- Carries one corner of a drone's lift-out water tank on a frame beam, and guides the tank to the middle as it is lowered.
- Beam: aluminium box, 25.4 mm wide and 44.45 mm high. Datum is the centre of its section. Its outer face has a 4.1 mm hole at mid-height.
- Tank: polyethylene. The flat underside of its shoulder rests 5.3 mm above the beam's top. Its flank rises outward, 41° from vertical. The two would meet 2 mm outboard of the beam's middle, but a 7 mm radius rounds that corner, so the flat ends 1.2 mm inboard of the middle.
- Load: 80 N at rest, 240 N in a hard landing. The tank goes in and out many times a day.
- Outdoors, wet, with detergent and crop chemicals.
- 1,200 a year.

The pad needs a hard-wearing seat and a ramp, and has to stay put on a plain box beam. I mould it in glass-filled nylon, which stands the wet and the rubbing.

The seat is 5.3 mm thick and 44 mm long at its base. Its top is 14.7 mm wide, and the tank's flat covers 10.5 mm of that. The draft of 0.6° lets the top fall 0.2 mm from the middle to each end, so the tank bears on the middle first. Even if only 4 mm of the length carried, 240 N would press with 5.7 MPa, and polyethylene yields at 20 MPa or more. The ramp starts 1 mm outboard of where the tank's underside and flank would meet and climbs 6 mm at 45°, so a tank set down off-centre slides inward. A 4.4 mm hole runs lengthwise through the ramp, because a solid wedge would sink as it cools.

A 4 mm band, 22 mm wide, runs down the beam's outer face and hooks 2.5 mm under it. One 4 mm rivet at mid-height then holds the pad. The mould parts across the middle of the length, with draft both ways, and the rivet's hole is drilled afterwards.

CAD program (CadQuery, mm):

```python
"""Tank pad."""

from math import radians, tan
import cadquery as cq

DRAFT = 1  # degrees; this pad's walls take 0.6 of it
RIVET_HOLE = 4.1
BEAM_W = 25.4
BEAM_H = 44.45
BEAM_Y = 148
PAD_T = 5.3
PAD_L = 44
PAD_BAND = 22
PAD_WALL = 4
PAD_WEDGE = 6
PAD_HOOK = 2.5
PAD_BEVEL = 30
SHOULDER_Y = 150


def slope(rise, angle=DRAFT):
    return rise * tan(radians(angle))


def drafted(points, depth):
    """A polygon extruded both ways from z = 0, narrowing towards its ends."""
    upper = cq.Workplane("XY").polyline(points).close().extrude(depth, taper=DRAFT * 0.6)
    # the lower half keeps its inner corners sharp
    middle = cq.Wire.makePolygon([cq.Vector(x, y, 0) for x, y in points], close=True)
    end = middle.offset2D(-slope(depth, DRAFT * 0.6), "intersection")[0].translate(cq.Vector(0, 0, -depth))
    lower = cq.Solid.makeLoft([middle, end], True)
    return upper.union(cq.Workplane(obj=lower))


def tank_pad_moulding():
    """Drawn along z, the beam's direction, with x outward and y up. It hooks over the beam's outer side, and its wedge centres the tank."""
    inner, top, outer = -BEAM_W / 2 + 1, BEAM_H / 2, BEAM_W / 2
    toe = SHOULDER_Y - BEAM_Y + 1
    seat = [
        (outer + 2, top),
        (toe + PAD_WEDGE + 3, top + PAD_T + PAD_WEDGE),
        (toe + PAD_WEDGE, top + PAD_T + PAD_WEDGE),
        (toe, top + PAD_T),
        (inner, top + PAD_T),
        (inner, top),
    ]
    band = [
        (outer, -top),
        (outer - PAD_HOOK, -top),
        (outer - PAD_HOOK, -top - PAD_WALL),
        (outer + PAD_WALL, -top - PAD_WALL),
        (outer + PAD_WALL, top + 3),
        (outer, top + 3),
    ]
    hole = (
        cq.Workplane("XY")
        .center(toe + PAD_WEDGE, top + PAD_T - 0.5)
        .circle(2.2)
        .extrude(PAD_L / 2, taper=-DRAFT * 0.6)
    )
    bevel = (
        cq.Workplane("YZ")
        .polyline([
            (top + 2 - 5, PAD_L / 2 + slope(5, PAD_BEVEL)),
            (top + 2 + 15, PAD_L / 2 - slope(15, PAD_BEVEL)),
            (top + 2 + 15, PAD_L / 2 + slope(5, PAD_BEVEL)),
        ])
        .close()
        .extrude(BEAM_W, both=True)
    )
    return (
        drafted(seat, PAD_L / 2)
        .union(drafted(band, PAD_BAND / 2))
        .cut(hole.mirror("XY", union=True))
        .cut(bevel)
        .cut(bevel.mirror("XY"))
    )


rivet_hole = (
    cq.Workplane("YZ")
    .workplane(offset=BEAM_W / 2 - 1)
    .circle(RIVET_HOLE / 2)
    .extrude(2 * PAD_WALL)
)

result = tank_pad_moulding().cut(rivet_hole)
```
